At the end of a robot's forearm, a fork holds the tilting hand and the bevel gears that drive it. Datum: the centre of the tilt axis.

- Forearm joint face: 160 mm behind, 292 x 172 mm, with M10 threads at ±30 mm across and ±70 mm up, and two 8 mm dowels, one 60 mm right and 69 mm up, the other 62 mm left and 69 mm down. Three round gear rooms open in the forearm's face: 126 mm across in the middle, 120 mm across at 78 mm either side.
- Two pinion cartridges, 52 mm in diameter and 78 mm long, start at that face, 78 mm either side.
- Taper roller cups, 80 mm outside: 56 to 73 mm to the right, 65 to 82 mm to the left.
- Round covers with 152 mm spigots close both sides, 110 mm out.
- Between the cheeks the hand is 46 mm wide to the right and 55 mm to the left; from 89 mm ahead of the tilt axis its nose is 126 mm across. It tilts 125° one way and 120° the other.
- Peak at the joint: 910 Nm bending, 700 Nm twist.
- Shared gear oil inside, coolant mist outside.
- Keep it light; castings in aluminium stay unaged. 1,200 a year.

The fork hangs almost two metres from the shoulder, so it is cast in A356 round two cores. As cast the alloy is soft under screw heads. The four M10 therefore bear on washers in pockets and are tightened to about 22 kN each. Bending adds roughly 3 kN to a screw, and friction alone holds 4 x 22 x 0.15 x 0.076 = 1.0 kNm of twist.

The cheeks stand 2.5 mm clear of the hand on each side. The throat between them is cut back for 126° either way, one degree past the larger tilt.

Each cheek is a round gear case, 174 mm across, open outward for its cover. The bearing seats go through both cheeks and are finished in one holding, so they stay in line. They are 0.04 mm tight, and the fork is warmed to take the cups. One O-ring groove in the joint face runs round all three openings, and drilled ways lead oil to both cheeks.

The part in build123d (millimetres):

```python
"""Wrist fork."""

import functools
import math
from bisect import bisect
from collections import namedtuple
from itertools import accumulate
from build123d import *

PX, PY, PZ = Vector(1, 0, 0), Vector(0, 1, 0), Vector(0, 0, 1)
UP = (Align.CENTER, Align.CENTER, Align.MIN)
Holes = namedtuple("Holes", "at out d depth kind through sink", defaults=("clear", True, None))
Seat = namedtuple("Seat", "at out d depth cored fit lead", defaults=(0, 0, False, True))
Flat = namedtuple("Flat", "at out length width")
Gear = namedtuple("Gear", "module teeth")


def facing(origin, normal):
    """The plane through origin that looks along normal."""
    across = PY if abs(normal.X) > 0.9 else PX
    return Plane(Vector(origin), across - normal * across.dot(normal), normal)


def polar(radius, angle):
    return radius * math.cos(math.radians(angle)), radius * math.sin(math.radians(angle))


def circle_of(centre, normal, diameter, count, start=None):
    """Points on a bolt circle; by default they straddle the centre lines."""
    start = 180 / count if start is None else start
    return [facing(centre, normal).from_local_coords(polar(diameter / 2, start + 360 * k / count)) for k in range(count)]


def zero_mark(at, out):
    """One of the two dimples that line up when an axis stands at 0."""
    return Holes([Vector(at) + out], out, 3, 3, "mark", False)


def apart(a, b):
    return a.module * (a.teeth + b.teeth) / 2


RANGES = ((-180, 180), (-90, 150), (-180, 75), (-400, 400), (-125, 120), (-400, 400))
STOCK, CLEARED, LEAD_IN = 3, 9, 0.5  # machining stock; height that a facing cut clears; chamfer on seats and ends
PITCH = {3: 0.5, 4: 0.7, 5: 0.8, 6: 1, 8: 1.25, 10: 1.5, 12: 1.75, 16: 2, 20: 2.5}
SHORT_LEAD = (2, 0.7)
ALU_FIT = 0.0005
SUN, ENTRY = Gear(1.5, 29), Gear(1.5, 75)  # the pair that drives each bevel pinion; alike on both sides, it sets how far out the pinions lie
B32911 = (55, 80, 17)
SEAL5 = (55, 70, 7)


def in_aluminium(bearing):
    """Diameter of the bore in aluminium, which is warmed to take the bearing."""
    return round(bearing[1] * (1 - ALU_FIT), 2)


WRIST_X = -160
WRIST_FACE = (-146, 146, -86, 86, 2.5, 0)
SHAFT5_Y, SHAFT6_Y = -apart(SUN, ENTRY), apart(SUN, ENTRY)
WRIST_BOLTS, WRIST_DOWELS = [(y, z) for y in (-30, 30) for z in (-70, 70)], [(-60, 69), (62, -69)]
WRIST_OPENINGS = ((0, 63), (SHAFT5_Y, 60), (SHAFT6_Y, 60))  # y and radius of the gear rooms in the forearm's face
WRIST_GROOVE = (2.5, 1.5)
WRIST_LAND = 3.5
CHEEKS = ((-PY, 0), (PY, 9))  # the way out, and how much further out that cheek's bearing lies


def in_cheek(side, s):
    out, more = CHEEKS[side]
    return out * (s + more)


CHEEK_R = 87
CHEEK_IN = 48.5
CHEEK_BEARING = 56
CHEEK_OUT = 110
CHEEK_BORE = 152
CHEEK_BOLTS = (163, 6)
FORK_ROWS = [(WRIST_X - 2 * STOCK, *WRIST_FACE), (-148, *WRIST_FACE), (-115, -130, 130, -82, 82, 3, 0), (-80, -113, 113, -78, 78, 3.8, 0), (-45, -106, 106, -77, 77, 4.5, 0), (-10, -103, 103, -76, 76, 4.5, 0)]
FORK_RIB, FORK_RIB_AT, FORK_RIB_ANGLE = [(0, 0), (7, 3, 4), (7, 45, 4), (0, 50)], (-93, 115), 151
FORK_BOSS, FORK_BOSS_AT = [(0, -40), (14, -38, 6), (16, 0), (14, 38, 6), (0, 40)], (-109, 115)  # across each rib, with two plugged holes for extra equipment
FORK_TAPS = [Holes([Vector(FORK_BOSS_AT[0], s * FORK_BOSS_AT[1], z) + out * 15 for z in (24, -24)], out, 10, 12, "tap", False) for s in (1, -1) for out in [Vector(polar(1, s * (FORK_RIB_ANGLE - 90)))]]
FORK_SCOOP, SCOOP_FLOOR = [(-143, 60, 7), (-143, 106, 7), (-88, 78, 6)], 61
CHEEK_ROOM = [(0, 40), (33, 40), (33, 58), (38, 58), (38, 73), (45, 73), (46, 54.5), (74.5, 54.5), (74.5, 125), (0, 125)]
BEARING_SLEEVE = (37, 52, 78)
PINION_WAYS = (24, 18)
RETAINER_PITCH = 64
FORK_BOLT_HOLES = Holes([(WRIST_X + 22, y, z) for y, z in WRIST_BOLTS], PX, 11, 22, sink=(21, 34))
RETAINER_TAPS = Holes([(WRIST_X, y, s * RETAINER_PITCH / 2) for y in (SHAFT5_Y, SHAFT6_Y) for s in (1, -1)], -PX, 5, 12, "tap", False)
CHEEK_TAPS = [Holes(circle_of(out * CHEEK_OUT, out, *CHEEK_BOLTS), out, 4, 11, "tap", False) for out, _ in CHEEKS]
OIL5_HOLES = [Holes([(-150, 0, s * 86)], PZ * s, 10, 50, "tap", False) for s in (1, -1)]
OIL_WAYS = Holes([(WRIST_X, y, s * 46) for y in (SHAFT5_Y, SHAFT6_Y) for s in (1, -1)], -PX, 12, 108)
FORK_MARK = zero_mark((CHEEK_R, -70, 0), PX)
FORK_SEATS = [Flat((WRIST_X, 0, 0), -PX, 308, 190), *(Seat((WRIST_X, y, 0), -PX, in_aluminium(BEARING_SLEEVE), BEARING_SLEEVE[2], 2 * r - 2, True) for y, r in zip((SHAFT5_Y, SHAFT6_Y), PINION_WAYS)),
              *(seat for k, (out, _) in enumerate(CHEEKS) for seat in (
                  Seat(out * CHEEK_OUT, out, 2 * CHEEK_R + 2, 0, CHEEK_BORE - 8), Seat(out * CHEEK_OUT, out, CHEEK_BORE, 7, CHEEK_BORE - 6, True, SHORT_LEAD),
                  Seat(in_cheek(k, CHEEK_BEARING + B32911[2]), out, in_aluminium(B32911), B32911[2], 62, True), Seat(in_cheek(k, CHEEK_BEARING), out, SEAL5[1], 9, 62, True, False)))]
FORK_HOLES = [FORK_BOLT_HOLES, Holes([(WRIST_X, y, z) for y, z in WRIST_DOWELS], -PX, 8, 11, "ream", False), RETAINER_TAPS, *CHEEK_TAPS, OIL_WAYS, *OIL5_HOLES, *FORK_TAPS, FORK_MARK]
NOSE_R = 63


def outline(points, plane=Plane.XY):
    """A polygon; a third number rounds that corner."""
    with BuildSketch(plane) as sketch:
        Polygon(*(p[:2] for p in points), align=None)
        for p in points:
            if len(p) > 2:
                fillet(sketch.vertices().sort_by_distance((*p[:2], 0))[0], p[2])
    return sketch.sketch


def turned(profile, at=(0, 0, 0), axis=PZ, mode=Mode.ADD):
    plane = facing(at, axis)
    revolve(outline(profile, Plane(plane.origin, plane.x_dir, -plane.y_dir)), Axis(plane.origin, axis), mode=mode)


def drafted_end(at, out):
    """Trims an end that lies across the parting z = 0 to a ridge, which leaves machining stock on both slopes."""
    for s in (1, -1):
        split(bisect_by=facing(Vector(at) + out * (STOCK + 2), (out + PZ * (0.025 * s)).normalized()), keep=Keep.BOTTOM)


def drill_size(holes):
    """Diameter and full depth of the drill that makes these holes."""
    if holes.kind == "tap":
        return round((holes.d - PITCH[holes.d]) * 20) / 20, holes.depth + 2 * PITCH[holes.d]
    return (holes.d - 0.2, holes.depth + 1) if holes.kind == "ream" else (holes.d, holes.depth)


def drilled(*sets):
    bits = []
    for holes in sets:
        r, (d, depth) = holes.d / 2, drill_size(holes)
        top = [(0, holes.sink[1]), (holes.sink[0] / 2, holes.sink[1]), (holes.sink[0] / 2, 0), (r, 0)] if holes.sink else [(0, 0.2), (r, 0.2)]
        end = [(r, -holes.depth - 0.5), (0, -holes.depth - 0.5)] if holes.through else [(r, -holes.depth), (d / 2, -holes.depth), (d / 2, -depth), (0, -depth - (0.3 if holes.kind == "mark" else 0.18) * d)]
        with BuildPart() as bit:
            turned(top + end)
        bits += [facing(p, holes.out).location * bit.part for p in holes.at]
    add(bits, mode=Mode.SUBTRACT, clean=False)


def machined(seats):
    for seat in seats:
        if isinstance(seat, Flat):
            with Locations(facing(seat.at, seat.out)):
                Box(seat.length, seat.width, CLEARED, align=UP, mode=Mode.SUBTRACT)
        else:
            r, (long, wide) = seat.d / 2, seat.lead if isinstance(seat.lead, tuple) else (LEAD_IN, LEAD_IN)
            mouth = [(r, -long), (r + wide * (1 + 0.1 / long), 0.1), (0, 0.1)] if seat.fit and seat.lead else [(r, 0.1 if seat.depth else CLEARED), (0, 0.1 if seat.depth else CLEARED)]
            turned([(0, -seat.depth), (r, -seat.depth), *mouth], seat.at, seat.out, Mode.SUBTRACT)


def section(x, y0, y1, z0, z1, n, mid, slope):
    """The outline across X at x: y0 to y1 wide at height mid, z0 to z1 high; n is 2 for an ellipse and 6 for nearly square. Both halves lean in from mid by slope."""
    y, half, edges = (y0 + y1) / 2, (y1 - y0) / 2, []
    for high in (z1 - mid, z0 - mid):
        lean = min(slope * abs(high), 0.6 * half)
        turns = [k * math.pi / 400 for k in range(401)]
        rise = [abs(math.sin(t)) ** (2 / n) if 0 < k < 400 else 0 for k, t in enumerate(turns)]
        fine = [complex(y + (half - lean * r) * math.copysign(abs(math.cos(t)) ** (2 / n), math.cos(t)), mid + high * r) for t, r in zip(turns, rise)]
        run = [0, *accumulate(abs(b - a) for a, b in zip(fine, fine[1:]))]
        spots = [(bisect(run, s := run[-1] * k / 12) - 1, s) for k in range(1, 12)]
        points = [fine[0], *(fine[i] + (fine[i + 1] - fine[i]) * ((s - run[i]) / (run[i + 1] - run[i])) for i, s in spots), fine[-1]]
        ways = [Vector(0, -lean, way * high).normalized() * (run[-1] / 12) for way in (1, -1)]
        edges.append(Edge.make_spline([Vector(x, p.real, p.imag) for p in points], ways, parameters=list(range(13)), scale=False))
    return Wire(edges)


def even(rows, count=20):
    """Rows at even steps, on curves that pass through the given ones and never overshoot them."""
    steps = [math.hypot(b[0] - a[0], max(abs(v - u) for u, v in zip(a[1:5], b[1:5]))) for a, b in zip(rows, rows[1:])]
    rates = [[(v - u) / h for u, v in zip(a, b)] for a, b, h in zip(rows, rows[1:], steps)]
    slopes = [rates[0], *([2 * p * q / (p + q) if p * q > 0 else 0 for p, q in zip(a, b)] for a, b in zip(rates, rates[1:])), rates[-1]]
    out = []
    for i in range(count):
        s, k = i * sum(steps) / (count - 1), 0
        while k < len(steps) - 1 and s > steps[k]:
            s, k = s - steps[k], k + 1
        t, h = s / steps[k], steps[k]
        out.append([(1 + 2 * t) * (1 - t) ** 2 * a + t * (1 - t) ** 2 * h * p + t * t * (3 - 2 * t) * b + t * t * (t - 1) * h * q for a, b, p, q in zip(rows[k], rows[k + 1], slopes[k], slopes[k + 1])])
    return out


def sculpted(rows, wall=0.0, at=Plane.XY, draft=1.5):
    """A smooth solid along X through rows (x, y0, y1, z0, z1, n, mid); with wall, the room inside it, which runs past both ends."""
    if wall:
        near = [(rows[max(k - 1, 0)], rows[min(k + 1, len(rows) - 1)]) for k in range(len(rows))]
        rows = [[r[0], *(r[i] + wall * math.hypot(1, (b[i] - a[i]) / (b[0] - a[0])) * (1 if i % 2 else -1) for i in range(1, 5)), *r[5:]] for r, (a, b) in zip(rows, near)]
        rows[0][0] -= 1
        rows[-1][0] += 1
    return Solid.make_loft([at * section(*r, math.tan(math.radians(draft))) for r in even(rows)])


def casting(outside, rooms, seats, holes):
    with BuildPart() as piece:
        add(outside)
        add(rooms, mode=Mode.SUBTRACT)
        machined(seats)
        drilled(*holes)
    return piece.part


@functools.cache
def wrist_fork_outside():
    with BuildPart() as fork:
        add(sculpted(FORK_ROWS))
        drafted_end(PX * WRIST_X, -PX)
        end = CHEEK_OUT + STOCK
        turned([(0, -end - 4), (CHEEK_R, -end), (CHEEK_R, end), (0, end + 4)], axis=PY)
        for s in (1, -1):
            turned(FORK_RIB, (FORK_RIB_AT[0], s * FORK_RIB_AT[1]), Vector(polar(1, s * FORK_RIB_ANGLE)))
            turned(FORK_BOSS, (FORK_BOSS_AT[0], s * FORK_BOSS_AT[1]))
            for up in (PZ, -PZ):
                extrude(outline([(x, s * y, r) for x, y, r in FORK_SCOOP[::-s]], facing(up * SCOOP_FLOOR, up)), 26, up, taper=-20, mode=Mode.SUBTRACT)
    return fork.part


@functools.cache
def wrist_fork_room():
    """The throat in which the hand tilts, and the gear cases in the cheeks."""
    swing = 1 - RANGES[4][0]
    with BuildPart() as room:
        corner = Vector(polar(50, swing + 90)) + Vector(polar(175, swing))
        with BuildSketch(Plane.XZ.offset(CHEEK_IN)):
            Polygon((95, -corner.Y), (95, corner.Y), corner, (-50 / math.sin(math.radians(swing)), 0), (corner.X, -corner.Y), align=None)
            Circle(60)
        extrude(amount=-CHEEK_IN - in_cheek(1, CHEEK_IN).Y)
        for s in (1, -1):
            turned([(0, CHEEK_R + 0.5), (NOSE_R + 3, CHEEK_R + 0.5, 4), (NOSE_R + 3, 175), (0, 175)], axis=PX.rotate(Axis.Y, s * swing))
        for k, (out, _) in enumerate(CHEEKS):
            turned(CHEEK_ROOM, in_cheek(k, 0), out)
        for y, r in zip((SHAFT5_Y, SHAFT6_Y), PINION_WAYS):
            turned([(0, -175), (r, -175), (r, -67), (r - 4, -54), (0, -54)], (0, y, 0), PX)
        turned([(0, -175), (12, -175), (12, -155), (40, -155, 3), (40, -122, 12), (0, -98)], axis=PX)
    return room.part


def wrist_seal_face(more=0.0):
    """What the wrist's O-ring encloses, in the plane of the joint."""
    with BuildSketch() as shape:
        for y, r in WRIST_OPENINGS:
            with Locations((y, 0)):
                Circle(r + WRIST_LAND + more)
        fillet([v for v in shape.vertices() if abs(v.Y) > 1], 8 - more)
    return shape.face()


width, depth = WRIST_GROOVE
with BuildPart() as fork:
    add(casting(wrist_fork_outside(), wrist_fork_room(), FORK_SEATS, FORK_HOLES))
    extrude(Plane.YZ.offset(WRIST_X) * (wrist_seal_face(width / 2) - wrist_seal_face(-width / 2)), depth, PX, mode=Mode.SUBTRACT, clean=False)

result = fork.part
```
